We need the track for a 28 kg inspection robot that hangs from it and runs along it. Measure from the track's centreline and its lowest face.

- Hangers: M8 rods up to 1.5 m apart, with ISO 4032 or DIN 557 nuts. One may carry 1.4 kN.
- Four tyres, 18 wide, run 29 mm to each side on a tread 12 mm up. Their tops reach 72 mm. Worst load is 334 N each, 1,335 N together.
- Guide wheels bear on vertical edges at 40 mm to each side, 6 mm up.
- Safety rollers pass 0.4 mm below the lowest face, from 33 mm outward.
- Tags and magnets, 1 mm thick and reaching 31.5 mm out, lie flush underneath.
- Each end takes a stop block from below, by M6 screws on the centreline, 22 and 46 mm from the end. A hit is 2.4 kN lengthwise, 17 mm below the lowest face.

It is 2.4 m long, for damp galleries. We need 100 a year, and lengths must butt.

The section is constant and 100 pieces make 240 m a year, so I extrude it in 6063-T6, saw it square and anodise it.

It is an I, 100 high, which leaves 16 mm over the tyres. The web is 4 mm with R4 at its roots. The flanges are hollow with 2.5 mm walls, because metal in their middle adds weight and little stiffness. With 1,335 N halfway between hangers it sags 0.7 mm.

The top slot is 14 × 7.2 mm, so an M8 nut slides in but cannot turn. Each 2.5 mm lip takes 700 N. A square nut bears on it over 13 mm, at a lever of 1.65 mm: 1,155 / 13.5 = 85 MPa. A hexagon nut is harder on it: its round face, 11.6 mm across, bears over 8 mm at a lever of 2.15 mm, and the load spreads to 12.3 mm at the lip's root: 1,505 / 12.8 = 118 MPa. 6063-T6 yields at 170 MPa, so both hold.

Underneath, a 1 mm relief between two 6 mm running lips takes tags and magnets. The flange's hollows stop 6 mm from the centreline, which leaves solid metal for the stops' M6 threads, 9 mm deep.

Plain sawn ends would leave nothing to hold two butted lengths in line, and a step of 0.4 mm between them stops the safety rollers. So each end has two 6.6 mm holes through the web, 20 and 60 mm from the end and 50 mm up. Each joint also needs a pair of steel plates, 5 × 60 × 160 mm with the same four holes, which are ordered with the rail. They lie on the 68 mm of flat web between the roots, one on each side, and four M6 × 20 screws with nuts clamp them. The screw heads reach 13 mm from the centreline. The tyres begin at 20 mm, but the screws that hold the wheels reach in to 16 mm, which leaves 3 mm. The screws are tightened with both undersides level, and a hanger goes within 100 mm of each joint.

The model, in CadQuery:

```python
"""Rail."""

import math
import cadquery as cq

RAIL_W, RAIL_H, RAIL_FLANGE, RAIL_WEB, RAIL_WALL = 80, 100, 12, 4, 2.5
RAIL_FROM, RAIL_TO = -1000, 1400  # the ends of this length
RAIL_LIP, RAIL_RECESS = 6, 1  # the underside is relieved between two running lips, so tags and magnets lie flush
RAIL_EDGE_R = 0.4  # on these lips and on those of the hanger slot
STOP_SCREWS = (22, 46)  # from the rail's end
SPLICE_SCREWS, SPLICE_HOLE = (20, 60), 6.6  # likewise, through the web: for the plates that hold two butted lengths in line
NUT_SLOT, NUT_LIP, NUT_GAP = (14, 7.2), 2.5, 8.4  # for ISO 4032 and DIN 557 nuts M8
PITCH = {2.5: 0.45, 3: 0.5, 4: 0.7, 5: 0.8, 6: 1, 8: 1.25}  # ISO metric coarse


def tapped(m, depth):
    """A blind tapped hole along z: the thread, three pitches of core hole, and the drill's point."""
    core, floor = m - PITCH[m], depth + 3 * PITCH[m]
    tip = floor + core / 2 / math.tan(math.radians(70))
    return (
        cq.Workplane("XZ")
        .polyline([(0, 0), (m / 2, 0), (m / 2, depth), (core / 2, depth), (core / 2, floor), (0, tip)])
        .close()
        .revolve(360, (0, 0), (0, 1))
    )


def bars(width, height, *centres):
    """Rectangular bars over the whole length of the rail, at these places (x, z) in its section."""
    return (
        cq.Workplane("XZ", origin=(0, RAIL_FROM, 0))
        .pushPoints(centres)
        .rect(width, height)
        .extrude(RAIL_FROM - RAIL_TO)
    )


def rail_extrusion():
    """The extrusion: hollow flanges, and a slot for M8 hanger nuts in the top."""
    half, cell = RAIL_W / 2, RAIL_FLANGE - 2 * RAIL_WALL - RAIL_RECESS
    low, high = RAIL_FLANGE - RAIL_WALL - cell / 2, RAIL_H - RAIL_FLANGE / 2
    low_x, high_x = (half + 3.5) / 2, (half + 7) / 2

    body = (
        bars(RAIL_W, RAIL_FLANGE, (0, RAIL_FLANGE / 2), (0, high))
        .union(bars(RAIL_WEB, RAIL_H - RAIL_FLANGE, (0, RAIL_H / 2)))
        .edges("|Y").filter(lambda e: abs(e.Center().x) < RAIL_WEB).fillet(4)
        .edges("|Y").filter(lambda e: abs(e.Center().x) > half - 1).fillet(1)
        .cut(bars(RAIL_W - 2 * RAIL_LIP, 2 * RAIL_RECESS, (0, 0)))
    )

    # hollows
    for x in (-low_x, low_x):
        body = body.cut(bars(half - 8.5, cell, (x, low)).edges("|Y").fillet(1.5))
    for x in (-high_x, high_x):
        body = body.cut(bars(half - 12, cell + RAIL_RECESS, (x, high)).edges("|Y").fillet(1.5))

    # hanger slot
    slot = bars(*NUT_SLOT, (0, RAIL_H - NUT_LIP - NUT_SLOT[1] / 2)).edges("|Y").fillet(0.5)
    body = body.cut(slot).cut(bars(NUT_GAP, 3 * NUT_LIP, (0, RAIL_H - NUT_LIP)))

    lips = (half - RAIL_LIP, NUT_GAP / 2)
    return (
        body.edges("|Y")
        .filter(lambda e: any(abs(abs(e.Center().x) - x) < 0.01 for x in lips))
        .fillet(RAIL_EDGE_R)
    )


STOP_HOLES = [end + way * y for end, way in ((RAIL_FROM, 1), (RAIL_TO, -1)) for y in STOP_SCREWS]
SPLICE_HOLES = [end + way * y for end, way in ((RAIL_FROM, 1), (RAIL_TO, -1)) for y in SPLICE_SCREWS]

rail = rail_extrusion()
for y in STOP_HOLES:
    rail = rail.cut(tapped(6, 9).translate((0, y, RAIL_RECESS)))
rail = rail.cut(
    cq.Workplane("YZ", origin=(-RAIL_WEB / 2, 0, RAIL_H / 2))
    .pushPoints([(y, 0) for y in SPLICE_HOLES])
    .circle(SPLICE_HOLE / 2)
    .extrude(RAIL_WEB)
)

result = rail
```
